The user of an elliptical trainer stands on two of these, each on top of a bar that swings to and fro.

- Datum: the bar's centre line, on its top face. The bar is steel tube, 38.1 mm wide, and runs lengthwise under the whole foot. It can be drilled.
- Shoes up to 300 × 110 mm, stepping on from the outer side.
- Load: 1,130 N on one foot, at every stroke.
- The foot must not slide off forwards, backwards or towards the cranks on the inner side, even when wet with sweat.
- The same piece should serve left and right.
- Quantity: 40,000 a year.

I make it a moulded PP tray, 330 × 134 mm, with a rim 35 mm above the deck. On one long side the rim is cut down to 3 mm above the deck for stepping on. The tray is symmetrical end to end, so turning it round puts the open side outwards on either bar, and one mould serves both.

The bar supports only the middle 38 mm, so the deck has to reach out sideways. It is 3.5 mm thick on cross ribs 9.5 mm deep, 14 mm apart except beside the bolts. With half the load 25 mm outside the bar's edge, shared by the 19 ribs under a shoe, the stress is about 9 MPa.

Four long ribs brace the flat deck against warping, and the inner two stand on the bar. Two M8 bolts, 76 mm apart, sit in wells below the tread. Raised bars of 1.5 mm give grip.

The part in FreeCAD (millimetres):

```python
"""Pedal. A tray that is open toward -y; the same piece, turned round, serves both sides."""

import math
import FreeCAD as App
import Part
from FreeCAD import Vector

SIDES = (-1, 1)
PEDAL_BOLT_X = 38
PEDAL_L, PEDAL_W, PEDAL_H, PEDAL_CORNER, PEDAL_DECK, PEDAL_WALL = 330, 134, 48, 45, 13, 3.5
PEDAL_RIB_Y = (15, 45)  # long ribs under the deck: the inner pair lies on the bar, the outer pair braces the skirt against warping
Z = Vector(0, 0, 1)


def slope(degrees):
    return math.tan(math.radians(degrees))


def drafted(*levels):
    """A solid through the pedal's outline at each (height, inset)."""
    x, y = PEDAL_L / 2 - PEDAL_CORNER, PEDAL_W / 2 - PEDAL_CORNER
    sections = []
    for z, inset in levels:
        r = PEDAL_CORNER - inset
        sections.append(Part.Wire([
            Part.makeCircle(r, Vector(x, y, z), Z, 0, 90),
            Part.makeLine(Vector(x, y + r, z), Vector(-x, y + r, z)),
            Part.makeCircle(r, Vector(-x, y, z), Z, 90, 180),
            Part.makeLine(Vector(-x - r, y, z), Vector(-x - r, -y, z)),
            Part.makeCircle(r, Vector(-x, -y, z), Z, 180, 270),
            Part.makeLine(Vector(-x, -y - r, z), Vector(x, -y - r, z)),
            Part.makeCircle(r, Vector(x, -y, z), Z, 270, 360),
            Part.makeLine(Vector(x + r, -y, z), Vector(x + r, y, z)),
        ]))
    return Part.makeLoft(sections, True, True)


def cone(d, z0, z1, draft=0.75):
    """A boss or core pin that is d across at z0 and widens toward z1."""
    return Part.makeCone(d / 2, d / 2 + (z1 - z0) * slope(draft), z1 - z0, Vector(0, 0, z0))


def rib(length, thick, z0, z1, draft=0.6):
    """A rib along x, centred on the origin, thick at its free edge z0 and thicker at its root z1."""
    root = thick / 2 + abs(z1 - z0) * slope(draft)
    points = [(-thick / 2, z0), (thick / 2, z0), (root, z1), (-root, z1), (-thick / 2, z0)]
    profile = Part.makePolygon([Vector(-length / 2, y, z) for y, z in points])
    return Part.Face(profile).extrude(Vector(length, 0, 0))


under = PEDAL_DECK - PEDAL_WALL
pedal = (
    drafted((0, 0), (PEDAL_H, 1))
    .cut(drafted((PEDAL_DECK, 4.1), (PEDAL_H, 3.4)))
    .cut(drafted((0, 2.8), (under, 3.1)))
)

gap_z = PEDAL_DECK + 3
gap_top = (PEDAL_L - 50) / 2
gap_bottom = gap_top - 50 / slope(62)
gap = Part.Face(Part.makePolygon([
    Vector(x, -PEDAL_W / 4, z)
    for x, z in (
        (-gap_bottom, gap_z),
        (gap_bottom, gap_z),
        (gap_top, gap_z + 50),
        (-gap_top, gap_z + 50),
        (-gap_bottom, gap_z),
    )
])).extrude(Vector(0, -PEDAL_W, 0))
gap = gap.makeFillet(
    8, [e for e in gap.Edges if e.BoundBox.ZMax < gap_z + 0.01 and e.BoundBox.XLength < 0.01]
)
pedal = pedal.cut(gap)

long_rib = rib(PEDAL_L, 2, 0, under + 1)
cross_rib = rib(PEDAL_W, 2, 0, under + 1).rotated(Vector(0, 0, 0), Z, 90)
ribs = [long_rib.translated(Vector(0, s * y, 0)) for y in PEDAL_RIB_Y for s in SIDES]
for x in range(-140, 141, 14):
    if not 9 < abs(abs(x) - PEDAL_BOLT_X) < 15:
        ribs.append(cross_rib.translated(Vector(x, 0, 0)))
ribs = ribs[0].multiFuse(ribs[1:])
pedal = pedal.fuse(ribs.common(drafted((0, 1.5), (PEDAL_DECK, 1.5))))

# tread
tread = [Part.makeBox(48, 2.4, 1.5, Vector(-24, y - 1.2, PEDAL_DECK)) for y in range(-50, 51, 10)]
tread += [
    Part.makeBox(2.4, 19, 1.5, Vector(s * x - 1.2, y - 9.5, PEDAL_DECK))
    for s in SIDES
    for x in range(60, 145, 12)
    for y in (-37.5, -12.5, 12.5, 37.5)
]
pedal = pedal.multiFuse(tread)

for s in SIDES:
    bolt = Vector(s * PEDAL_BOLT_X, 0, 0)
    # turned so that the seam of the boss lies inside the rib that crosses it
    boss = cone(23, 0, under + 1, 1).rotated(Vector(0, 0, 0), Z, 90 - s * 20)
    pedal = (
        pedal.fuse(boss.translated(bolt))
        .cut(cone(17.5, PEDAL_WALL, PEDAL_DECK + 2, 1).translated(bolt))
        .cut(Part.makeCylinder(4.3, 10, bolt))
    )

result = pedal.removeSplitter()
Part.show(result)
```
